The owner sets the mower's cutting height by turning this piece on the lid, in sun and rain, perhaps with wet gloves. Heights are from the lid's deck.

A bore of 11.3 mm runs through a collar 17.4 mm across that rises 3 mm. An O-ring 11 × 1.5 sits in the bore about 4 mm down. The cam you drive begins 6 mm down. It has a hole 11.1 mm across with flats 8.1 mm apart, 3 mm deep, and a 4.2 mm thread-forming screw comes up through it.

On the deck are nine dimples at 22.5 mm radius, 40° apart, for a sprung 5 mm ball that you carry. A lug 3 mm high, from 8.7 to 17.6 mm radius, ends the turn. It is 40° wide less 1.4 mm on each side, its flanks lie opposite the end dimples, and the turn must be 320°.

A raised scale leaves 71.6 mm of diameter. The end stop must bear 2 N m. 30,000 a year.

ASA keeps its colour and toughness in the sun, and everything here can be drawn from one straight-pull mould.

For wet gloves the grip is a star of five lobes, 64 mm across, on a 70 mm skirt. It stands 17 mm high with walls of 2.2 mm. A notch on top reads the scale.

The 11 mm journal goes down through the lid and ends in flats 8 mm apart for the cam. Its end tapers at 20° over 1.2 mm so that the O-ring isn't cut, and its core takes the screw. Above the flats the full round begins, up to 1.5 mm proud of them, and a square edge there could still nick the ring on its way up. So it has the same taper, 20° over 1.2 mm, which ends below the ring's seat.

A tube at 22.5 mm radius, bored 5.1 mm, holds ball and spring over the dimples.

A rib 2.8 mm wide meets the lug at both ends of the turn, which gives 320°. At 2 N m it bears 149 N at 13.4 mm radius, on 8.4 × 2.5 mm: 7 MPa. Journal and grip hold the rib at its ends against bending. Roots inside are rounded.

The part in CadQuery (millimetres):

```python
"""Knob, drawn about its axis. z runs up from the lawn: the lid's deck is at 199."""

import math
import cadquery as cq

DRAFT = 1
DECK_Z = 199
KNOB_D = 70
KNOB_Z = 216
LOBES = 5
LOBE_R = 32
VALLEY_R = 22
SCOOP_R = 13
CAM_Z = 193
JOURNAL_D = 11
JOURNAL_FLATS = 8
SEAL_LEAD, SEAL_LEAD_L = 20, 1.2  # angle and length of the lead-ins that the knob's O-ring passes
DETENT_R = 22.5
DETENT_BALL = 5
STOP_RIB = 2.8
PILOT = {2.9: 2.3, 3.5: 2.8, 4.2: 3.3}


def tan(degrees):
    return math.tan(math.radians(degrees))


def turned(profile):
    """A profile of (radius, z), turned about z."""
    return cq.Workplane("XZ").polyline(profile).close().revolve(360, (0, 0, 0), (0, 1, 0))


def peg(d, z0, z1, draft=DRAFT):
    """A round boss or core pin that is d across at its free end z1 and widens toward its root z0."""
    return turned([(0, z0), (d / 2 + abs(z1 - z0) * tan(draft), z0), (d / 2, z1), (0, z1)])


def star(depth):
    return (
        cq.Sketch()
        .circle(LOBE_R - depth)
        .parray(VALLEY_R + SCOOP_R, 180 / LOBES, 360, LOBES)
        .circle(SCOOP_R + depth, mode="s")
        .clean()
        .reset()
        .vertices()
        .filter(lambda v: abs(v.Y) > 1)
        .fillet(4.5 - depth)
        .reset()
    )


def star_prism(depth):
    """The knob's grip as one closed body, or what lies depth inside it."""
    foot = star(depth).moved(cq.Location(cq.Vector(0, 0, KNOB_FOOT)))
    head = star(depth + 0.4).moved(cq.Location(cq.Vector(0, 0, KNOB_Z - depth)))
    return cq.Workplane("XY").placeSketch(foot, head).loft(ruled=True)


KNOB_FOOT, KNOB_WALL = DECK_Z + 0.05, 2.2

inside, end, r = KNOB_Z - KNOB_WALL, CAM_Z - 3, JOURNAL_D / 2
tip, top = r - SEAL_LEAD_L * tan(SEAL_LEAD), CAM_Z + 2 * SEAL_LEAD_L  # the flatted end runs on into the journal, past the taper of the full round
lead_in = turned([(0, end), (tip, end), (r, end + SEAL_LEAD_L), (r, top), (0, top)]).faces("<Z").edges().fillet(0.2)
round_lead_in = peg(2 * tip, inside + 1, CAM_Z, SEAL_LEAD)  # the same taper where the full round begins above the flats

# the grip on its round foot
knob = star_prism(0).faces(">Z").edges().fillet(1.2)
knob = knob.union(
    turned([(0, KNOB_FOOT), (KNOB_D / 2, KNOB_FOOT), (KNOB_D / 2 - 0.1, KNOB_FOOT + 2), (KNOB_D / 2 - 1, KNOB_FOOT + 3), (0, KNOB_FOOT + 3)])
)
knob = knob.edges(
    cq.selectors.BoxSelector(
        (-LOBE_R - 1, -LOBE_R - 1, KNOB_FOOT + 2.9), (LOBE_R + 1, LOBE_R + 1, KNOB_FOOT + 3.1), boundingbox=True
    )
).fillet(KNOB_WALL / 2)
knob = knob.cut(star_prism(KNOB_WALL).faces(">Z").edges().fillet(KNOB_WALL / 2))

# journal with its flatted end
flats = cq.Workplane("XY", origin=(0, 0, end)).rect(2 * JOURNAL_D, JOURNAL_FLATS).extrude(top - end)
knob = knob.union(peg(JOURNAL_D, inside + 1, CAM_Z, 0.6).intersect(round_lead_in))
knob = knob.union(lead_in.intersect(flats))

# stop rib, from the journal to the wall
rib_start, rib_end = -4, 1 - VALLEY_R
rib = (
    cq.Workplane(cq.Plane(origin=((rib_start + rib_end) / 2, 0, inside + 1), xDir=(1, 0, 0), normal=(0, 0, -1)))
    .rect(rib_start - rib_end, STOP_RIB + 0.25)
    .extrude(inside + 1 - (DECK_Z + 0.5), taper=0.6)
    .cut(peg(18.4, DECK_Z, DECK_Z + 3.4))
)
knob = knob.union(rib)
knob = knob.edges(
    cq.selectors.BoxSelector((-6, -6, inside - 0.1), (6, 6, inside + 0.1), boundingbox=True)
    + cq.selectors.BoxSelector((rib_end, 1.2, DECK_Z + 4), (-5, 1.6, inside + 0.1))
    + cq.selectors.BoxSelector((rib_end, -1.6, DECK_Z + 4), (-5, -1.2, inside + 0.1))
).fillet(1)  # the roots of journal and stop rib

# the detent's tube
knob = knob.union(peg(8.6, inside + 1, KNOB_FOOT + 0.2).translate((DETENT_R, 0, 0)))
knob = knob.edges(cq.selectors.NearestToPointSelector((DETENT_R, 0, inside))).fillet(0.6)  # the root of the detent's tube

# bores of journal and detent
knob = knob.cut(peg(PILOT[4.2] - 0.35, end, inside, 0.55))
knob = knob.cut(peg(DETENT_BALL + 0.1, KNOB_FOOT, inside, 0.7).translate((DETENT_R, 0, 0)))

# marks in the top
knob = knob.cut(turned([(0, KNOB_Z), (0, KNOB_Z - 0.5), (2, KNOB_Z - 0.5), (2.5, KNOB_Z)]))
arrow = cq.Workplane("XY", origin=(0, 0, KNOB_Z - 0.4)).polyline([(8, -1.6), (17, 0), (8, 1.6)]).close().extrude(0.4)
for k in range(LOBES):
    knob = knob.cut(arrow.rotate((0, 0, 0), (0, 0, 1), 360 * k / LOBES))
knob = knob.cut(
    cq.Workplane("XY", origin=(LOBE_R - 6, 0, KNOB_Z - 0.4)).rect(7, 1.2).extrude(0.4)
)  # the mark that the scale is read by

result = knob
```
